Two parallel rails, 2.3 m long, form the beam of an outdoor cleaning robot; about a third of the way along, this part ties them together and steadies a drive shaft. The rails' flat undersides are the datum: each has two M5 threads facing down, 177.5 and 190.5 mm from the beam's middle, and the shaft, a 20 mm tube turning at 43 rpm, has its axis in the middle, 16 mm below them, in a slit bush that clips into a 23 mm hole and grips a 2 mm wall. A brush sweeps past 39 mm below the undersides, the shaft rests on the part with less than 10 N, and the yearly need is 600.

The loads are small, so the shaft's position and the brush decide the section. I take 30 mm square tube in 6063 with 2 mm walls, sawn to 400 mm and drilled.

The shaft hole reaches 27.5 mm below the rails. A 25 mm tube would be cut open by it; the 30 mm tube keeps its floor and still clears the brush by 9 mm. The 2 mm wall is what the clip bush grips. The hole is reamed through both side walls.

At 400 mm the tube covers the outer threads with 9.5 mm to spare at each end. The screws clamp only the upper wall, through 5.5 mm holes, so they cannot crush the tube. A 10 mm hole below each lets the screw head and the key through. Two screws at each end, 13 mm apart, also resist the rails' turning against the member.

The model, in FreeCAD:

```python
"""Cross member, the way up it is fitted: x runs along it from one end, z up from its underside.
The rails' undersides are at z = 30, and the beam's middle is at x = 200."""

import FreeCAD as App
import Part
from FreeCAD import Vector

CROSS_Z = 96  # the drive shaft's axis; this and RAIL_BOTTOM are heights above the robot's wheel axles
RAIL_BOTTOM = 112
NUT_Y = 184
NUT_PLATE_YS = (-6.5, 6.5)
MEMBER_SIDE = 30
MEMBER_L = 400
UP, DOWN = Vector(0, 0, 1), Vector(0, 0, -1)


def bores(d, depth, points, along=DOWN):
    return [Part.makeCylinder(d / 2, depth, Vector(*p), along) for p in points]


def rounded_bar(w, h, length, r, z):
    """A bar along x from 0, centred on y = 0, with its underside at z and its long edges rounded."""
    bar = Part.makeBox(length, w, h, Vector(0, -w / 2, z))
    return bar.makeFillet(r, [e for e in bar.Edges if e.BoundBox.XLength > length / 2])


def box_tube(w, h, length, wall=2, r=3):
    """A tube along x from 0, lying on z = 0."""
    outside = rounded_bar(w, h, length, r, 0)
    inside = rounded_bar(w - 2 * wall, h - 2 * wall, length, r - wall, wall)
    return outside.cut(inside)


MEMBER_ENDS = [MEMBER_L / 2 + s * NUT_Y + y for s in (1, -1) for y in NUT_PLATE_YS]
MEMBER_Z = RAIL_BOTTOM - MEMBER_SIDE
MEMBER_HOLES = (bores(5.5, 2, [(x, 0, MEMBER_SIDE) for x in MEMBER_ENDS]) + bores(10, 2, [(x, 0, 0) for x in MEMBER_ENDS], UP)
                + bores(23, MEMBER_SIDE, [(MEMBER_L / 2, MEMBER_SIDE / 2, CROSS_Z - MEMBER_Z)], Vector(0, -1, 0)))  # the 23 is reamed

member = box_tube(MEMBER_SIDE, MEMBER_SIDE, MEMBER_L)
result = member.cut(MEMBER_HOLES)
Part.show(result)
```
